On each flank of a white stage robot sits a black art deco ornament of stepped, pointed arches, and this part is its upper section, with a fan-shaped crown. Count up from the seam with the lower section, on the centre line of the 3 mm side plate. At the seam the lower section is 64 mm wide, 2.5 mm thick at its edges and up to 10 mm at its ridges, and the two must read as one. The plate has M3 clearance holes on the centre line at 14 and 82 mm, reached from behind only. It is 104 mm wide at the seam and narrows by 0.164 mm per mm of height; leave at least 5 mm of white at each edge. A motor starts 240 mm up. The part carries only itself and an occasional hand, indoors. Two are needed a year.

The ornament has to catch side light, so depth and crisp steps matter more than strength. Glossy black PLA, printed upright, gives both without a mould, and its layer lines stay visible.

The section is 142 mm high. It narrows from 64 mm at the seam to a 58 mm waist and widens to a 68 mm shoulder, where about 8 mm of white is left at each side. Stepped layers from 2.5 to 7.6 mm carry tapered beads and a rounded centre spine, at most 10 mm thick.

It stands on the flat seam face, its broadest end for printing. The sides flare by only a few degrees, and the ledges under the steps stick out about 2 mm at most, so nothing needs support.

Two holes in the back, 4 mm wide and 5.8 deep, take M3 heat-set inserts. They lie under the spine, which leaves more than 3 mm in front of them, so no screw shows.

The model, in CadQuery:

```python
"""Upper relief, cut from the whole panel. Its back lies on z = 0, and y counts up from the side plate's foot, so the seam is at y = 208."""

import cadquery as cq

BOTH = (-1, 1)
INSERT_D = 4
INSERT_HOLE = 5.8
RELIEF_H, RELIEF_SEAM = 350, 208
RELIEF_STEPS = [
    (2.5, [(58, 0), (44, 109), (34.5, 178), (29, 245), (34, 326), (24, 332)]),
    (4, [(19, 230), (24, 336), (11, 341)]),
    (4.6, [(54, 0), (13, 328)]),
    (5.4, [(9, 290), (10.5, RELIEF_H)]),
    (6.2, [(47, 0), (6.5, 312), (1, 329)]),
    (7.6, [(40, 0), (7, 252), (1, 273)]),
]
RELIEF_BEADS = [((51.5, 0), (11.5, 326), 7), ((44.5, 0), (4.6, 310), 8.6), ((37.5, 0), (5, 250), 10), ((25, 250), (30.5, 325), 4.4), ((18, 268), (21, 334), 5.8)]  # foot, tip, height
RELIEF_SHIELDS = [((34.5, 0, 13), (3, 256, 9)), ((8, 258, 6.4), (8.5, 263, 9.2), (4, 296, 9.8)), ((6, 296, 8.4), (2, 316, 7.6))]  # half width, level and crown of each section
RELIEF_HIGH_SCREWS = [(0, 222), (0, 290)]


def mirrored(half):
    return [*half, *[(-x, y) for x, y in half[::-1]]]


def across(y, points):
    """A section of the relief at a level, from (x, z) corners."""
    return cq.Wire.makePolygon([cq.Vector(x, y, z) for x, z in points], close=True)


# stepped pointed arches
panel = cq.Workplane("XY")
for thickness, half in RELIEF_STEPS:
    panel = panel.polyline(mirrored(half)).close().extrude(thickness)

for s in BOTH:
    for foot, tip, height in RELIEF_BEADS:
        sections = [
            across(y, [(s * x - w, 1), (s * x + w, 1), (s * x + w, height - 1.4), (s * x + w / 3, height), (s * x - w / 3, height), (s * x - w, height - 1.4)])
            for (x, y), w in ((foot, 2), (tip, 1.2))
        ]
        panel = panel.union(cq.Workplane(obj=cq.Solid.makeLoft(sections, True)))

for shield in RELIEF_SHIELDS:
    sections = [
        cq.Workplane("XZ", origin=(0, y, 0))
        .moveTo(-x, 5.8)
        .threePointArc((0, crown), (x, 5.8))
        .close()
        .val()
        for x, y, crown in shield
    ]
    panel = panel.union(cq.Workplane(obj=cq.Solid.makeLoft(sections, True)))

# the part above the seam
above = cq.Workplane("XY", origin=(0, RELIEF_SEAM, 0)).box(200, 200, 40, centered=(True, False, True))
inserts = cq.Workplane("XY").pushPoints(RELIEF_HIGH_SCREWS).circle(INSERT_D / 2).extrude(INSERT_HOLE)

result = panel.intersect(above).cut(inserts)
```
